Five drawers in a child's bed run on bought roller runners, and all use the same side wall, left and right. Take its underside and front end as datum. A runner's steel flange, 12 mm wide and 500 mm long, lies under the wall from 5 mm behind its front end and stands 5 mm out at the rear, fixed by 3.5 x 16 mm screws at 45, 255 and 455 mm. Cross walls, 12 mm thick and 95 mm high, stand between the sides, flush with their ends; each is held by two 4 x 40 mm screws at heights of 35 and 80 mm. The bottom panel is 6 mm thick, lies 16.75 mm up and reaches 4.5 mm past the inner face. There is room for 590 mm of length and 130 mm of height. A loaded drawer weighs 21 kg, so each side carries about 105 N, pulled out up to 380 mm. Indoors and dry. Ten per bed, 30,000 a year.

At 30,000 a year I want no left and right versions. The screw holes at the two ends mirror each other, and the underside has pilots at 45, 245, 255 and 455 mm, so the same piece fits either hand with one pilot left empty.

The wall is 12 mm plywood, as wide as the runner's flange, 500 mm long to match the runner and 95 mm high like the cross walls. If 105 N acts 250 mm out, it bends the wall with 26 Nm, which makes under 2 MPa. The bottom's groove is 6.5 mm high and 5 mm deep. The runner's pilots go up 14.3 mm and stop about 2.5 mm below it. The screw holes at the ends lie 6 mm in, on the centre of the cross walls' thickness, and are countersunk outside so that the heads lie flush.

CAD program (FreeCAD, mm):

```python
"""Drawer side.

x = 0 is the middle of the length, z = 0 the underside, and the inner face looks to +y.
The front end is at x = 250 on a left side and at x = -250 on a right one.
"""

import FreeCAD as App
import Part
from FreeCAD import Vector

BOTTOM_T = 6
LONG_SCREW = (4, 40)
RUNNER_SCREW = (3.5, 16)
PILOTS = {5: 3.5, 4: 2.8, 3.5: 2.5}
BOX_T = 12
BOX_H = 95
BOX_L = 500
GROOVE_Z, GROOVE_W, GROOVE_DEEP = 20, BOTTOM_T + 0.5, 5
BOX_SCREWS_Z = (35, 80)
RUNNER_T = 1.2
RUNNER_BACK = 5
FLANGE_HOLE = 4
FLANGE_HOLES = (40, 250, 450)
FLANGE_SCREW_TOP = RUNNER_T + RUNNER_SCREW[0] - FLANGE_HOLE / 2
RUNNER_BOX_Y = [RUNNER_BACK + y for y in FLANGE_HOLES]


def both(a):
    return (-a, a)


def box_wall(length):
    groove = Part.makeBox(
        length, 2 * GROOVE_DEEP, GROOVE_W,
        Vector(-length / 2, BOX_T / 2 - GROOVE_DEEP, GROOVE_Z - GROOVE_W / 2),
    )
    return Part.makeBox(length, BOX_T, BOX_H, Vector(-length / 2, -BOX_T / 2, 0)).cut(groove)


side = box_wall(BOX_L)

for x in both((BOX_L - BOX_T) / 2):
    for z in BOX_SCREWS_Z:
        start = Vector(x, -BOX_T / 2, z)
        hole = Part.makeCylinder((LONG_SCREW[0] + 0.5) / 2, BOX_T, start, Vector(0, 1, 0))
        # 90 degree countersink, as deep as its radius
        sink = Part.makeCone(LONG_SCREW[0], 0, LONG_SCREW[0], start, Vector(0, 1, 0))
        side = side.cut(hole).cut(sink)

for x in sorted({x for y in RUNNER_BOX_Y for x in both(y - BOX_L / 2)}):  # for either hand
    pilot = Part.makeCylinder(
        PILOTS[RUNNER_SCREW[0]] / 2, RUNNER_SCREW[1] - FLANGE_SCREW_TOP + 1, Vector(x, 0, 0)
    )
    side = side.cut(pilot)

result = side
Part.show(result)
```
